We need a ledge under two openings in a drone's 1 mm upper shell. It closes the gap round a hatch and carries a screwed cover. Measure x forward from the tail and y to the left from the centre line.

- Hatch opening: x 490 to 968, half width 228 at the rear (corner radius 50) and 166 in front (radius 116). The hatch's edge stands 1.5 mm inside it.
- Cover opening: x 255 to 421, y ±293, corner radius 28. Eight M3 screws at x 270 and 406, y ±95 and ±273, with fixed nuts 14 mm across below. Behind this opening the shell ends at x 248, where the tail deck begins: a separate 1 mm panel, flush with the shell.
- Between the openings: a socket that needs a 26 × 14 mm hole at x 466, y 0, and a lamp with a 3.2 mm stem at x 464, y −23.

On the centre line the shell's top falls from z 451 at x 968 to 394 at x 490 and 339 at x 255. Suction is up to 450 Pa. 30 a year.

The ledge has to follow a doubly curved shell closely enough to be glued to it. I form it from 1 mm ASA over a plug, 1.15 mm below the outer face: the shell's thickness and a glue line.

It reaches 16 mm beyond the openings all round for the bond. Behind the cover only 7 mm of that lies under the shell and the other 9 mm under the tail deck, so the ledge is glued to both there and bridges their seam. Into the hatch opening it reaches 10 mm, which leaves the hatch 8.5 mm to rest on. At the cover it needs 24 mm. The screws stand 15 mm inside the front and rear edges, so 9 mm remains beyond their centres, enough for nuts of 7 mm radius.

The socket and lamp sit between the openings, so I join both ledges there with a panel 300 mm wide, which bridges the 37 mm between them. One piece then holds everything in line. The router cuts the outline and large openings, and a jig guides the drill for the 3.4 mm screw and lamp holes.

The model, in build123d:

```python
"""Sill."""

import math
from bisect import bisect
from functools import cache
from build123d import *

WING_ROWS = [
    (0, 1383, 374, -2, 279, 255, 255, 375, 160, 165, 225, 270, 190),
    (100, 1332, 371, -1, 280, 230, 255, 365, 95, 145, 205, 245, 140),
    (200, 1210, 366, 8, 281, 185, 245, 310, 25, 120, 180, 195, 85),
    (300, 1058, 357, 60, 283, 140, 215, 210, 25, 105, 155, 145, 55),
    (402, 900, 344, 143, 289, 112, 195, 135, 65, 98, 125, 100, 50),
    (500, 790, 334, 162, 293, 100, 148, 110, 65, 86, 92, 72, 46),
    (600, 721, 329, 160, 295, 92, 120, 92, 60, 76, 72, 56, 42),
    (700, 660, 326, 147, 296, 84, 104, 80, 55, 68, 62, 50, 40),
    (800, 599, 323, 123, 297, 76, 93, 72, 50, 62, 56, 46, 38),
    (1057, 444, 314, 46, 302, 60, 72, 57, 42, 50, 48, 42, 38),
    (1320, 286, 303, -34, 311, 46, 54, 44, 33, 42, 46, 42, 40),
    (1580, 129, 292, -113, 320, 32, 32, 28, 22, 36, 46, 46, 44),
]
WALL = 1.0
GLUE = 0.15
ROOM = WALL + GLUE
EDGE_HALF = WALL + 0.1
CHORD_STEPS = 20
SKY = 600  # above everything
M3_CLEAR = 3.4
HATCH_CORNERS = [(490, 228, 50), (968, 166, 116)]  # x, half width, radius
COVER_X, COVER_SIZE, COVER_R = 338, (166, 586), 28
COVER_SCREWS = [(COVER_X + dx, y) for dx in (-68, 68) for y in (-273, -95, 95, 273)]
SILL_LAP, HATCH_LIP, COVER_LIP = 16, 10, 24
LATCH_X = 538
ARMING_X = 466
ARMING_HOLE = (26, 14)
LAMP_AT = (464, -23)
RIB_NOSE = 12


@cache
def _row_bends():
    """Second derivatives of the fair curves that run through the rows, level at the centre line."""
    ys = [row[0] for row in WING_ROWS]
    columns = []
    for values in list(zip(*WING_ROWS))[1:]:
        bends = [0.0] * len(ys)
        for _ in range(40):
            bends[0] = 3 * (values[1] - values[0]) / ys[1] ** 2 - bends[1] / 2
            for k in range(1, len(ys) - 1):
                a, b = ys[k] - ys[k - 1], ys[k + 1] - ys[k]
                kink = (values[k + 1] - values[k]) / b - (values[k] - values[k - 1]) / a
                bends[k] = (6 * kink - a * bends[k - 1] - b * bends[k + 1]) / (2 * (a + b))
        columns.append((values, bends))
    return ys, columns


@cache
def station(y):
    """The wing's row at any y."""
    ys, columns = _row_bends()
    k = min(bisect(ys, abs(y)), len(ys) - 1) - 1
    h = ys[k + 1] - ys[k]
    t = (abs(y) - ys[k]) / h
    return [(1 - t) * v[k] + t * v[k + 1] - t * (1 - t) * h * h / 6 * ((2 - t) * m[k] + (1 + t) * m[k + 1]) for v, m in columns]


def _outer(u, y, side):
    le_x, le_z, te_x, te_z, *full = station(y)
    s = u * u
    weight = sum(w * math.comb(3, k) * s**k * (1 - s) ** (3 - k) for k, w in enumerate(full[:4] if side > 0 else full[4:]))
    return Vector(le_x + (te_x - le_x) * s, y, le_z + (te_z - le_z) * s + side * (u * (1 - s) * weight + EDGE_HALF * s))


def skin_point(u, y, side, depth=0.0):
    """A point of the upper (side 1) or lower (-1) skin, depth below its face; u runs from 0 at the leading edge to 1 at the trailing edge."""
    point = _outer(u, y, side)
    if not depth:
        return point
    normal = (_outer(u, y + 0.5, side) - _outer(u, y - 0.5, side)).cross(_outer(u + 0.001, y, side) - _outer(u - 0.001, y, side)).normalized() * side
    return point - Vector(normal.X, 0, normal.Z) * (depth / (1 - normal.Y**2))


def skin_u(x, y, side=1, depth=0.0):
    le_x, _, te_x = station(y)[:3]
    aim = x
    for _ in range(8 if depth else 1):
        u = math.sqrt(max((le_x - aim) / (le_x - te_x), 0))
        aim += x - skin_point(u, y, side, depth).X
    return u


def skin_z(x, y, side=1, depth=0.0):
    return skin_point(skin_u(x, y, side, depth), y, side, depth).Z


def skin_edge(y, side, depth, u0=0.0, u1=1.0):
    points = [skin_point(u0 + (u1 - u0) * k / CHORD_STEPS, y, side, depth) for k in range(CHORD_STEPS + 1)]
    return Edge.make_spline(points, parameters=list(range(CHORD_STEPS + 1)))


def spaced(a, b, steps):
    return [a + (b - a) * k / steps for k in range(steps + 1)]


def between(a, b):
    """The outline that two curves enclose."""
    return Wire([a, Edge.make_line(a @ 1, b @ 1), b, *([Edge.make_line(b @ 0, a @ 0)] if (a @ 0 - b @ 0).length > 1e-5 else [])])


def patch_edge(y, side, depth, x0, x1):
    le_x, _, te_x = station(y)[:3]
    return skin_edge(y, side, depth, skin_u(min(x1, le_x - RIB_NOSE), y, side, depth), skin_u(max(x0, te_x), y, side, depth))


def patch(side, outer, inner, x0, x1, y0, y1):
    """A layer that follows the skin between two depths."""
    return Solid.make_loft([between(patch_edge(y, side, outer, x0, x1), patch_edge(y, side, inner, x0, x1)) for y in spaced(y0, y1, max(4, round((y1 - y0) / 22)))])


def on_skin(x, y, depth=0.0):
    """A place on the upper skin, its z square to it."""
    along, across = Vector(2, 0, skin_z(x + 1, y) - skin_z(x - 1, y)), Vector(0, 2, skin_z(x, y + 1) - skin_z(x, y - 1))
    return Plane((x, y, skin_z(x, y)), along, along.cross(across)).location * Pos(0, 0, -depth)


def hatch_outline(grow=0.0):
    with BuildSketch() as outline:
        (x0, y0, r0), (x1, y1, r1) = HATCH_CORNERS
        Polygon((x0, -y0), (x1, -y1), (x1, y1), (x0, y0), align=None)
        fillet(outline.vertices().group_by(Axis.X)[0], r0)
        fillet(outline.vertices().group_by(Axis.X)[-1], r1)
        if grow:
            offset(amount=grow)
    return outline.sketch


def cover_outline(grow=0.0):
    with BuildSketch() as outline:
        with Locations((COVER_X, 0)):
            RectangleRounded(COVER_SIZE[0] + 2 * grow, COVER_SIZE[1] + 2 * grow, max(COVER_R + grow, 12))
    return outline.sketch


def sill_outline():
    with BuildSketch() as outline:
        add(hatch_outline(SILL_LAP))
        add(cover_outline(SILL_LAP))
        with Locations((ARMING_X, 0)):
            Rectangle(100, 300)
        fillet([v for v in outline.vertices() if abs(abs(v.Y) - 150) < 0.01 and v.X < LATCH_X], 10)
    return outline.sketch


def panel_blank(outline, outer):
    box = outline.bounding_box()
    return patch(1, outer, outer + WALL, box.min.X - 5, box.max.X + 5, box.min.Y - 5, box.max.Y + 5)


# The ledge under both openings
with BuildPart() as sill:
    add(panel_blank(sill_outline(), ROOM))
    with BuildSketch():
        add(sill_outline())
        add(hatch_outline(-HATCH_LIP), mode=Mode.SUBTRACT)
        add(cover_outline(-COVER_LIP), mode=Mode.SUBTRACT)
        with Locations((ARMING_X, 0)):
            RectangleRounded(*ARMING_HOLE, 3.5, mode=Mode.SUBTRACT)
    extrude(amount=SKY, mode=Mode.INTERSECT)
    with Locations(*[on_skin(x, y) for x, y in (*COVER_SCREWS, LAMP_AT)]):
        Cylinder(M3_CLEAR / 2, 10, mode=Mode.SUBTRACT)

result = sill.part
```
